One side of a drone's engine bay needs a cowl that guards the crankcase and lets warm air out.

It spans two upright bulkheads, each 6 mm thick, 85 mm apart over their outer faces. Heights are from the crank's axis, and distances are out from it. The bulkheads' edge is upright 61 mm out, between heights -19 and 49. Above, it slopes in to 46 mm out at height 64. Below, it slopes in to 30 mm out at -54. Each upright edge has M3 threads at heights -10 and 40, in the middle of its thickness.

A plate lies over the bulkheads at height 64, and the silencer's flat top is at -54. Keep 2 mm from both, because everything shakes. Give the air at least 1,100 mm² of opening. The engine runs at 12,000 rpm. We need 60 a year.

Following the bulkheads' three edges gives a sheet with two bends, and the bends stiffen it against drumming. I use 1 mm 5052-H32, which takes a 2 mm inside radius without cracking, laser-cut and then bent.

The cowl is 85 mm long, flush with the bulkheads' outer faces. Its upper leg is 17 mm and its lower leg 42 mm. Both stop short of the full slope, which leaves about 2 mm to the plate above and 3 mm to the silencer.

Air leaves through a 50 mm round vent at height 14. A 22 mm square of sheet stays in its middle on four 4 mm bars, so the hole is guarded without a separate grille. About 1,280 mm² stays open. Four 3.4 mm holes meet the bulkheads' threads.

The model, in build123d:

```python
"""Near cowl."""

from build123d import *

CLEAR = {2: 2.4, 3: 3.4, 4: 4.5, 5: 5.5, 6: 6.6}
CASE_T = 27
SNOUT_END = 46
BULKHEAD_T, BULKHEAD_TOP, BULKHEAD_HALF = 6, 64, 61
BULKHEAD = [(-30, -54, 4), (30, -54, 4), (BULKHEAD_HALF, -19, 4), (BULKHEAD_HALF, 49, 4), (46, BULKHEAD_TOP, 4), (-46, BULKHEAD_TOP, 4), (-BULKHEAD_HALF, 49, 4), (-BULKHEAD_HALF, -19, 4)]
COWL_SCREWS = (-10, 40)
COWL_T = 1
COWL_BEND = 2
COWL_LEGS = {"near": (17, 42), "far": (17, 21)}  # upper and lower leg
VENT_Z, VENT_D, VENT_EYE, VENT_BAR = 14, 50, 22, 4
PY = (0, 1, 0)
ADD = Mode.ADD
CUT = Mode.SUBTRACT
ON_END = (Align.CENTER, Align.CENTER, Align.MIN)


def sketch_of(outline):
    with BuildSketch() as sketch:
        Polygon(*[p[:2] for p in outline], align=None)
        for p in outline:
            if len(p) > 2 and p[2]:
                fillet(sketch.vertices().sort_by_distance((p[0], p[1], 0))[0], p[2])
    return sketch.sketch


def pad(shape, start, end, plane=Plane.XY, mode=ADD):
    """Extrudes an outline or sketch between two heights over the plane."""
    sketch = sketch_of(shape) if isinstance(shape, list) else shape
    extrude(plane.offset(start) * sketch, end - start, dir=plane.z_dir, mode=mode)


def rounds(points, way, d, length, mode=ADD):
    with Locations(*[Plane(p, z_dir=way).location for p in points]):
        Cylinder(d / 2, length, align=ON_END, mode=mode)


def holes(points, way, d, depth):
    rounds(points, way, d, depth, CUT)


REAR_FACE, FRONT_FACE = -CASE_T - BULKHEAD_T, SNOUT_END + BULKHEAD_T  # outer faces of the bulkheads


def bent_strip(corners, thickness, radius):
    """The section of a sheet that is bent round these inner corners, which run anticlockwise."""
    points = [Vector(*p) for p in corners]
    normals = [Vector((b - a).Y, -(b - a).X).normalized() for a, b in zip(points, points[1:])]
    outs = [normals[0], *((a + b) / (1 + a.dot(b)) for a, b in zip(normals, normals[1:])), normals[-1]]
    inner = [(p.X, p.Y, radius * (0 < k < len(points) - 1)) for k, p in enumerate(points)]
    outer = [((p + n * thickness).X, (p + n * thickness).Y, (radius + thickness) * (0 < k < len(points) - 1)) for k, (p, n) in enumerate(zip(points, outs))]
    return outer + inner[::-1]


def cowl_corners(which):
    upper, lower = COWL_LEGS[which]
    foot, low, high, top = (Vector(*p[:2]) for p in BULKHEAD[1:5])
    return [tuple(p)[:2] for p in (low + (foot - low).normalized() * lower, low, high, high + (top - high).normalized() * upper)]


def vent_sketch():
    """Four curved openings round a square eye."""
    with BuildSketch() as sketch:
        Circle(VENT_D / 2)
        Rectangle(VENT_EYE, VENT_EYE, rotation=35, mode=CUT)
        with PolarLocations(VENT_EYE / 2 - VENT_BAR / 2, 4, 35):
            Rectangle(VENT_BAR, VENT_D, align=(Align.CENTER, Align.MIN), mode=CUT)
        fillet(sketch.vertices(), 0.8)
    return sketch.sketch


which = "near"

half = (FRONT_FACE - REAR_FACE) / 2
with BuildPart() as piece:
    pad(bent_strip(cowl_corners(which), COWL_T, COWL_BEND), -half, half, Plane.YZ)
    pad(Pos(0, VENT_Z) * vent_sketch(), -BULKHEAD_HALF - 2, -BULKHEAD_HALF + 1, Plane.XZ, CUT)
    holes([(s * (half - BULKHEAD_T / 2), BULKHEAD_HALF - 1, z) for s in (1, -1) for z in COWL_SCREWS], PY, CLEAR[3], 3)

result = piece.part
```
